Four lead batteries, each 99 × 151 × 104 mm high and 4.6 kg, travel in this box under a patrol robot. They stand in two rows 40 mm apart, 198 mm long and 342 mm over both. The box slides on a flat tray between two lips 226 mm apart. Four M6 screws come up through the tray, 102 and 190 mm from the box's centre, which lies midway between the lips. A lid, 226 × 416 mm inside, reaches down to 102 mm above the tray. One person lifts the full pack of about 23 kg by a recess in each short end; each recess needs an opening of at least 140 × 55 mm, centred 41 mm above the tray. Spray must drain out, and charging gas needs fresh air from below. Ten a year.

One blank of 2 mm 5052, laser cut and folded, makes floor and walls without a mould. At 225 × 415 mm outside, the box has 0.5 mm to each lip and to the lid all round.

The walls are 130 mm high. They stand above the 104 mm batteries and reach 28 mm up inside the lid, so spray would have to climb to get in over them.

I leave the folded corners open. They drain the floor; a sealed box would need holes for that. But they let in too little of the air that carries charging gas upward. Each corner has a 0.28 mm slit, 98 mm high below the lid, and about 10 mm² at its foot: 4 × (0.28 × 98 + 10) = 150 mm², or 1.5 cm², and paint narrows the slits further. IEC 62485 asks about 4 cm² for this pack. So each long wall has two level slots of 40 × 4 mm, centred 25 mm above the tray, clear of the 16 mm lips, and 100 mm to each side of the wall's middle. The four add 6 cm². Spray that they admit stays below the terminals and drains at the corners.

Each short wall has a 148 × 60 mm window for the hand recess, with 59 mm of wall above it to carry half the pack, about 113 N. Four 8.7 mm holes in the floor take press-in M6 nuts, so the screws need no spanner inside. Powder coating guards against acid and road salt.

The model, in CadQuery:

```python
"""Battery box."""

import cadquery as cq

TUBE_D = 20
RAIL_LOW = 138
BAY_L = 230
BAY_W = 420
BAY_WALL_TOP = 283
BEARER_T = 3
BAY_BOLTS = (102, 190)
SHEET, EDGE_BREAK = 2, 0.3
BOX_L, BOX_W = (n - 2 * SHEET - 1 for n in (BAY_L, BAY_W))
TRAY_Z = RAIL_LOW + TUBE_D / 2 + BEARER_T + SHEET
POCKET, POCKET_Z = (152, 64, 27), 194
AIR_SLOT, AIR_SLOT_Y, AIR_SLOT_Z = (40, 4), 100, 25  # over the tray's lips, and under the batteries' terminals


def channel(plane, width, height, t, half_length):
    """A U of this outside width, its back's outer face on z = 0."""
    u, r = width / 2, 2 * t
    return (
        cq.Workplane(plane)
        .moveTo(-u, height)
        .lineTo(-u, r)
        .tangentArcPoint((r, -r))
        .lineTo(u - r, 0)
        .tangentArcPoint((r, r))
        .lineTo(u, height)
        .lineTo(u - t, height)
        .lineTo(u - t, r)
        .tangentArcPoint((-t, -t))
        .lineTo(r - u, t)
        .tangentArcPoint((-t, t))
        .lineTo(t - u, height)
        .close()
        .extrude(half_length, both=True)
    )


def pan(length, width, height, t=SHEET):
    """A tray folded from one blank, its back's outer face on z = 0."""
    # The corners stay open: they aren't welded
    edge, gap, start = 2 * t, t + 0.2, 2 * t
    walls = cq.Workplane("XY", origin=(0, 0, start))
    upright = (True, True, False)
    return (
        channel("XZ", length, height, t, width / 2 - edge)
        .union(channel("YZ", width, height, t, length / 2 - edge))
        .union(walls.rarray(length - t, 1, 2, 1).box(t, width - 2 * gap, height - start, centered=upright))
        .union(walls.rarray(1, width - t, 1, 2).box(length - 2 * gap, t, height - start, centered=upright))
    )


def battery_box_as_cut():
    """Its open corners drain it; low slots in the long walls let in the air that carries the charging gas out."""
    pocket = (
        cq.Workplane("XZ", origin=(0, 0, POCKET_Z - TRAY_Z))
        .rect(POCKET[0] - 2 * SHEET, POCKET[1] - 2 * SHEET)
        .extrude(BAY_W / 2, both=True)
        .edges("|Y")
        .fillet(3)
    )
    bolts = (
        cq.Workplane("XY")
        .rarray(2 * BAY_BOLTS[0], 2 * BAY_BOLTS[1], 2, 2)
        .circle(8.7 / 2)
        .extrude(2 * SHEET, both=True)
    )
    air_slots = (
        cq.Workplane("YZ")
        .pushPoints([(-AIR_SLOT_Y, AIR_SLOT_Z), (AIR_SLOT_Y, AIR_SLOT_Z)])
        .slot2D(*AIR_SLOT)
        .extrude(BAY_L / 2, both=True)
    )
    return pan(BOX_L, BOX_W, BAY_WALL_TOP - TRAY_Z).cut(pocket).cut(bolts).cut(air_slots)


def shut_in(p):
    """Where two walls meet inside a folded corner."""
    return abs(p.x) + abs(p.y) > (BOX_L + BOX_W) / 2 - 3 * SHEET and (
        abs(p.x) < BOX_L / 2 - SHEET / 2 and abs(p.y) < BOX_W / 2 - SHEET / 2
    )


panel = battery_box_as_cut()

# The long edges above the bends
result = (
    panel.edges("%LINE")
    .filter(lambda e: e.Length() > 4 * SHEET and e.Center().z > 2.5 * SHEET)
    .filter(lambda e: not shut_in(e.Center()))
    .chamfer(EDGE_BREAK)
)
```
